- One of a pair of supports that carry a filament spool on a loose spindle inside a steel cabinet.
- Datum: the cabinet's floor and the middle of the spool's width.
- The floor is 1 mm sheet, steel DC01, welded to the cabinet's walls at its edges and free underneath.
- Spindle: its axis 129 mm above the floor. The journals are 12 mm across and run from 38.5 to 46 mm from the middle.
- Spool: up to 200 mm across and 75 mm wide, 1.2 kg when full. It must lift straight out with its spindle.
- The next spool's middle is 130 mm away, and it has the same supports.
- Load: half the spool, a light pull from the filament, and 50 N sideways at the spindle when someone drops a spool in crooked.
- The cabinet is painted after it is put together.
- 1,200 a year.

The sideways knock decides the thickness: 50 N at 129 mm bends the foot with 6,450 N mm. A strip 44 mm wide and 3 mm thick sees 98 MPa, well inside what S235 takes. In 1.5 mm sheet it would be 390 MPa, and the stand would stay bent.

The floor can't take that knock alone. It is 1 mm sheet, and half the moment, 3,225 N mm, goes into it on either side of the foot. Even spread over 60 mm of sheet that makes 320 MPa, and DC01 yields at 280 MPa or less, so the stand would stay leaning. So the floor's designer is asked for a strip of S235 under it, 490 mm long, 44 mm wide and 3 mm thick. It runs below the feet from side wall to side wall, and is welded to the walls at its ends and to the floor along both edges at every foot. The knock puts 98 MPa at most into the strip. The stand's foot is 44 mm wide too, so its two sides are welded down right above the strip's edges, along the 14 mm that lie flat beyond the bend.

The stand is one angle, laser-cut and bent once. The upright stands 39 mm from the spool's middle, which leaves 1.5 mm beside the widest spool. The foot turns outward by 20 mm, away from the spool, and still leaves 12 mm to the neighbour's foot.

The top is an open slot 12.4 mm wide with a round bottom. The spindle drops in and lifts out without tools, and a full spool's weight keeps it there. The slot is 22 mm deep, so a jerk on the filament doesn't throw the spindle out.

The stand is tumbled, welded to the floor and painted with the cabinet.

The model, in CadQuery:

```python
"""Spool stand. The origin is on the cabinet's floor, below the spindle's axis, at the upright's inner face:
39 from the middle of the spool's width. The foot points along +y, away from the spool."""

import cadquery as cq

CABINET_Z = 75
CABINET_T = 1
SPOOL_AT = (-145, 205)
STAND_T = 3
JOURNAL_D = 12

seat = SPOOL_AT[1] - CABINET_Z - CABINET_T

stand = (
    cq.Workplane("YZ")
    .polyline([
        (0, seat + 16),
        (0, 0),
        (20, 0),
        (20, STAND_T),
        (STAND_T, STAND_T),
        (STAND_T, seat + 16),
    ])
    .close()
    .extrude(22, both=True)
    .edges(cq.selectors.NearestToPointSelector((0, STAND_T, STAND_T)))
    .fillet(STAND_T)
    .edges(cq.selectors.NearestToPointSelector((0, 0, 0)))
    .fillet(2 * STAND_T)
)

journal_slot = (
    cq.Workplane("XZ", origin=(0, 0, seat + 20 - JOURNAL_D / 2))
    .slot2D(40, JOURNAL_D + 0.4, 90)
    .extrude(-STAND_T)
)

result = stand.cut(journal_slot)
```
